This is the left wall of the mast inside a robot's sensor tower. The origin is the pan axis at deck level: x left, y forward, z up.

- Deck: M6 at x 101, y −49, 81 and 226.
- Head plate: underside at z 318, M5 at x 95, y ±48, and a 4 mm dowel at y 0. Its screws go in last, from below, with the mast's inside full.
- Equipment shelves and rear bulkhead, 160 wide, centred: M4 at y −5 and 235, z 35 and 145; and at y −45, z 37 and 277.
- Scanner shelf: underside at z 280, M4 at x 64, y 144 and 214.
- Shell bracket, outside: M4 at y 248 and 268, z 74.

The shell leaves x 114, y −74 at the rear, and in front y 288 up to z 210 and 265 above. The mast carries a 13 kg head centred 475 up, at 3 g down or 1 g sideways. Warm air must circulate. 60 a year.

All the neighbours meet this part on one upright plane or on level faces next to it. So it is a single 3 mm sheet of 5052-H32, laser cut, with three flanges bent from it.

The web's inner face is at x 80, against the shelves. The foot turns outward to reach the deck's bolts. The top turns outward too, so the head's screws can be driven straight up outside the mast once it is full. The scanner's ledge turns inward, with clinched nuts, because its screws come from above. In front the web reaches y 280 for the shell bracket, then slopes back under the narrower shell.

Sideways, the head pushes with 128 N: 128 × 475 / 202 = 300 N on one row of foot bolts. The head stands between the two rear bolts, 49 ahead of one and 81 behind the other, so the rearmost takes 300 × 81 / 130 = 187 N. It sits 19.5 from the web's middle. The flange ends 17 behind that bolt, so with 30 ahead of it 47 mm works there, and that bends it to 187 × 19.5 / 70.5 = 52 MPa, well under the sheet's yield of about 190 MPa.

Four windows let air through and save 0.2 kg. The dowel's hole is 4.5, so it guides the head on without jamming.

The model, in CadQuery:

```python
"""Left mast side, in the robot's own frame: x runs to the right, so this part lies at negative x.

The origin is on the floor, 388 below the deck and 156 ahead of the pan axis.
"""

import math
import cadquery as cq


def grid(dx, dy, x=0, y=0):
    return [(x + i * dx / 2, y + j * dy / 2) for i, j in ((-1, -1), (1, -1), (1, 1), (-1, 1))]


SIDES = (-1, 1)  # left, right
CLEAR = {3: 3.4, 4: 4.5, 5: 5.5, 6: 6.6, 8: 9}
CLINCH_HOLE = {3: 4.2, 4: 5.4, 5: 6.4}
DOWEL_D = 4
PAN_Y = -156
DECK_Z = 388
WELLS = [(120, DECK_Z), (-18, DECK_Z), (-158, DECK_Z), (102, 484)]  # y and z of the shell's seats; the last is on the shell bracket
PLATE = 3
STRAP_Y = (70, -75, -205)
BRACKET_SIDE_HOLES = [(s * 10, 22) for s in SIDES]
MAST_X, MAST_REAR, MAST_BOLT_X, MAST_FLANGE_X = 83, -222, 101, 64
MAST_TOP = 706
HEAD_PLATE_HALF = 105
HEAD_PLATE_BOLTS = (190, 96)
SHELF_Y = -41
SHELF_Z = (440, 550)
SHELF_SCREWS = (240, 17)
BULKHEAD_Y, BULKHEAD_Z = -218, 545
SCANNER_Z = 671
SCANNER_SHELF_SCREWS = (-12, 58)


def flange(tip, z, face, front, rear):
    """A bent flange: it leaves the web at height z, turns to the outer face at height face and runs out to x = tip."""
    out = 1 if tip > MAST_X else -1
    up = 1 if face > z else -1
    outer, inner = 2 * PLATE, PLATE
    x = (MAST_X - PLATE if out > 0 else MAST_X) + out * outer  # the bend's axis
    k = math.sqrt(0.5)
    return (
        cq.Workplane("XZ")
        .workplane(offset=-front)
        .moveTo(x - out * outer, z)
        .threePointArc((x - out * outer * k, z + up * outer * k), (x, face))
        .lineTo(tip, face)
        .lineTo(tip, face - up * PLATE)
        .lineTo(x, face - up * PLATE)
        .threePointArc((x - out * inner * k, z + up * inner * k), (x - out * inner, z))
        .close()
        .extrude(front - rear)
    )


def bores(points, z, d):
    """The room of plain holes that go down through one plate from height z."""
    return cq.Workplane("XY", origin=(0, 0, z)).pushPoints(points).circle(d / 2).extrude(-PLATE)


MAST_BOLTS = [(s * MAST_BOLT_X, y) for s in SIDES for y in STRAP_Y]


def pair(pitch, x=0, y=0):
    return [(x + s * pitch / 2, y) for s in SIDES]


SHELF_SIDE_SCREWS = [(SHELF_Y + y, z - SHELF_SCREWS[1]) for z in SHELF_Z for y, _ in pair(SHELF_SCREWS[0])] + [(BULKHEAD_Y + SHELF_SCREWS[1], BULKHEAD_Z + z) for z, _ in pair(SHELF_SCREWS[0])]
WELL_BRACKET_SCREWS = [(WELLS[3][0] + y, WELLS[3][1] - z) for y, z in BRACKET_SIDE_HOLES]
HEAD_PLATE_SCREWS, HEAD_PLATE_DOWELS = grid(*HEAD_PLATE_BOLTS, 0, PAN_Y), pair(HEAD_PLATE_BOLTS[0], 0, PAN_Y)
SCANNER_SHELF_HOLES = [(s * MAST_FLANGE_X, y) for s in SIDES for y in SCANNER_SHELF_SCREWS]


def make_right_mast_side():
    bend, web, ledge = 2 * PLATE, MAST_X - PLATE, SCANNER_Z - PLATE
    low, step, high, top_front = DECK_Z + bend, ledge - bend, MAST_TOP - bend, 2 * PAN_Y - MAST_REAR
    edge = [(MAST_REAR, low), (90, low), (90, low + 6, 4), (124, 430, 10), (124, 580, 10), (72, 640, 10), (72, step), (-26, step), (-26, step - 20, 8), (top_front, step - 20, 8), (top_front, high), (MAST_REAR, high)]
    plane = cq.Workplane("YZ", origin=(web, 0, 0))

    side = plane.polyline([c[:2] for c in edge]).close().extrude(PLATE)
    for y, z, *r in edge:
        if r:
            corner = cq.selectors.NearestToPointSelector((web + PLATE / 2, y, z))
            side = side.edges("|X").edges(corner).fillet(r[0])

    for y0, y1, z0, z1 in ((-175, -65, 452, 514), (-40, 62, 452, 514), (-175, -112, 565, 675), (-85, 55, 565, 620)):
        window = (
            cq.Workplane("YZ", origin=(web, (y0 + y1) / 2, (z0 + z1) / 2))
            .rect(y1 - y0, z1 - z0)
            .extrude(PLATE)
            .edges("|X")
            .fillet(12)
        )
        side = side.cut(window)
    for points, d in ((SHELF_SIDE_SCREWS, CLEAR[4]), (WELL_BRACKET_SCREWS, CLINCH_HOLE[4])):
        side = side.cut(plane.pushPoints(points).circle(d / 2).extrude(PLATE))

    return (
        side
        .union(flange(MAST_BOLT_X + 12, low, DECK_Z, 90, MAST_REAR))
        .union(flange(MAST_FLANGE_X - 11, step, ledge, 72, -26))
        .union(flange(HEAD_PLATE_HALF, high, MAST_TOP, top_front, MAST_REAR))
        .cut(bores(MAST_BOLTS[3:], DECK_Z + PLATE, CLEAR[6]))
        .cut(bores(SCANNER_SHELF_HOLES[2:], ledge, CLINCH_HOLE[4]))
        .cut(bores(HEAD_PLATE_SCREWS[1:3], MAST_TOP, CLEAR[5]))
        .cut(bores(HEAD_PLATE_DOWELS[1:], MAST_TOP, DOWEL_D + 0.5))
    )


result = make_right_mast_side().mirror("YZ")
```
